In the gear train of a micro servo, this wheel takes 0.44 N m at stall from an 8-tooth pinion (module 0.3, 25 degrees, profile shift +0.45 module, centres 5.45 mm) and gears it down by 3.5:1. It sits fast on the end of another pinion, where ten teeth of module 0.3, with the same angle and shift, are turned down to 3.2 mm over a length of 1.55 mm; their shoulder faces up. Measured down from the bush face above, the shoulder is at 1.6 mm and a large gear passes underneath at 1.75 mm. On the side away from the driving pinion, a shaft neck of 3.7 mm stands 6.4 mm from the wheel's axis. The train is greased and turns this wheel at up to 460 rpm. Yearly need: 6,000.

The neck decides the diameter: 6.4 - 1.85 leaves a radius of 4.55 mm. With 28 teeth of module 0.3, shifted to suit the centre distance, the wheel is 8.86 mm across and passes with 0.12 mm to spare.

Its face is 1.55 mm, the full length of the stub. That keeps it 0.05 mm below the bush and 0.15 mm above the gear underneath. The driving teeth push with 0.44 / 0.00424 = 104 N, so the wheel is 420 stainless, hobbed from a turned disc and hardened.

A plain press fit on so short a stub would have to carry the torque by friction. The hole is broached to the pinion's own tooth form instead, so the flanks carry it. The hole grips only the stub's tips, with 0.015 mm of interference, which centres the wheel.

The part in CadQuery (millimetres):

```python
"""Third gear. Its underside lies on z = 0, on the stub's shoulder, 1.6 mm below the bush face; the driving pinion is toward -y."""

import math
import cadquery as cq

STAGE_2 = 0.3, 9, 27, 5.45, 0.03, 25
STAGE_3 = 0.3, 8, 28, STAGE_2[3], 0.02, 25
STAGE_4 = 0.3, 10, 32, 6.4, 0.012, 25
PINION_SHIFT, PINION_ADDENDUM, WHEEL_ADDENDUM, DEDENDUM, ROOT_FILLET = 0.45, 0.85, 1.05, 1.25, 0.35  # in modules
GEAR_3_FACE = 1.55
STUB_3_D = 3.2
STUB_PRESS = 0.015


def polar(radius, angle):
    return radius * math.cos(angle), radius * math.sin(angle)


class Teeth:
    """Shift and addendum are in modules; thinning is this gear's share of the backlash."""

    def __init__(self, module, count, pressure_angle, shift, addendum, thinning):
        self.module = module
        self.count = count
        self.pressure_angle = pressure_angle
        self.shift = shift
        self.addendum = addendum
        self.thinning = thinning

    @property
    def tip_d(self):
        return round(self.module * (self.count + 2 * (self.shift + self.addendum)), 2)

    @property
    def root_d(self):
        return self.module * (self.count + 2 * (self.shift - DEDENDUM))


def stage(module, pinion, wheel, centres, backlash, angle):
    """The teeth of a pinion, and of a wheel that is shifted to suit the centre distance."""
    shift = centres / module - (pinion + wheel) / 2 - PINION_SHIFT
    return Teeth(module, pinion, angle, PINION_SHIFT, PINION_ADDENDUM, backlash / 2), Teeth(module, wheel, angle, shift, WHEEL_ADDENDUM, backlash / 2)


WHEEL_3 = stage(*STAGE_3)[1]
PINION_4 = stage(*STAGE_4)[0]


def toothed(teeth, first):
    """Involute spur teeth with round roots; the first tooth points at the angle first."""
    pressure, pitch_r, step = math.radians(teeth.pressure_angle), teeth.module * teeth.count / 2, 2 * math.pi / teeth.count
    base_r, tip_r, root_r = pitch_r * math.cos(pressure), teeth.tip_d / 2, teeth.root_d / 2
    foot_r = max(base_r, root_r + ROOT_FILLET * teeth.module)
    thickness = teeth.module * (math.pi / 2 + 2 * teeth.shift * math.tan(pressure)) - teeth.thinning

    def half(radius):
        roll = math.acos(base_r / radius)
        return thickness / (2 * pitch_r) + math.tan(pressure) - pressure - math.tan(roll) + roll

    flank = [foot_r + (tip_r - foot_r) * share for share in (0, 0.12, 0.35, 0.68, 1)]
    plan = cq.Workplane("XY").moveTo(*polar(foot_r, math.radians(first) - half(foot_r)))
    for k in range(teeth.count):
        middle = math.radians(first) + k * step
        rise = [polar(r, middle - half(r)) for r in flank]
        fall = [polar(r, middle + half(r)) for r in reversed(flank)]
        plan = (
            plan.threePointArc(rise[1], rise[2])
            .threePointArc(rise[3], rise[4])
            .threePointArc(polar(tip_r, middle), fall[0])
            .threePointArc(fall[1], fall[2])
            .threePointArc(fall[3], fall[4])
            .threePointArc(polar(root_r, middle + step / 2), polar(foot_r, middle + step - half(foot_r)))
        )
    return plan.close()


def wheel(teeth, toward):
    """A wheel with a gap toward its pinion."""
    return toothed(teeth, toward + 180 / teeth.count)


def stub_hole(teeth, stub_d, depth):
    """The toothed hole by which a wheel sits on its pinion; it grips the stub's tips."""
    stub = cq.Workplane("XY").circle((stub_d - STUB_PRESS) / 2).extrude(depth)
    return toothed(teeth, 90).extrude(depth).intersect(stub)


result = wheel(WHEEL_3, -90).extrude(GEAR_3_FACE).cut(stub_hole(PINION_4, STUB_3_D, GEAR_3_FACE))
```
